The floor of a folded stainless screen case, 1.5 mm thick, stands on a swivel. When someone leans on the screen, the floor alone would buckle around the swivel's flange. A stiffener is wanted inside.

Datum: the swivel's axis on the inner face of the floor; x across, y to the rear.

- Swivel flange below the floor: 66 long in x, 40 in y, with full round ends; two M5 screws at x ±24.
- Cable bore 20 mm on the axis; a push-in bush sits on top.
- Free floor: x ±157, y from −29 to 26.5. Contact blocks hang 31 above.
- Load: 50 N at 277 above the floor, along y.
- It must join permanently to 304 sheet.
- 60 a year.

The push makes 50 × 0.277 = 13.9 N m, which peaks on the line of the two screws. The flange is 66 mm long there, and the holes leave 66 − 20 − 2 × 5.5 = 35 mm of it. Sheet of 1.5 mm has a section modulus of only 13 mm³ there: over 1000 MPa, well past yield. A 5 mm plate has 146 mm³ and sees about 95 MPa even without help from the floor.

So the part is a flat 5 mm plate, laser-cut from 304 so that it welds to the case. At 280 × 50 it covers most of the free floor, and spreads the load toward the fold at the front. It stays 4 mm off that fold and 1.5 off the rear limit.

It repeats the swivel's pattern: a 20 mm hole for the cables and two 5.5 mm holes 48 apart. The corners are rounded by 5.

CAD program (FreeCAD, mm):

```python
"""Housing plate. Stiffens the housing's floor over the swivel."""

import FreeCAD as App
import Part
from FreeCAD import Vector

SWIVEL_BOLTS = 48
HOUSING_PLATE = (280, 50, 5)
CLEAR = {3: 3.4, 4: 4.5, 5: 5.5, 6: 6.6, 8: 9, 10: 11}
Z = Vector(0, 0, 1)


def drill(shape, points, way, d, depth):
    return shape.cut([Part.makeCylinder(d / 2, depth, Vector(*p), way) for p in points])


w, h, t = HOUSING_PLATE
plate = Part.makeBox(w, h, t, Vector(-w / 2, -h / 2, 0))
plate = plate.makeFillet(5, [e for e in plate.Edges if e.BoundBox.ZLength > t / 2])
plate = drill(plate, [(0, 0, 0)], Z, 20, t)
plate = drill(plate, [(a * SWIVEL_BOLTS / 2, 0, 0) for a in (-1, 1)], Z, CLEAR[5], t)

result = plate
Part.show(result)
```
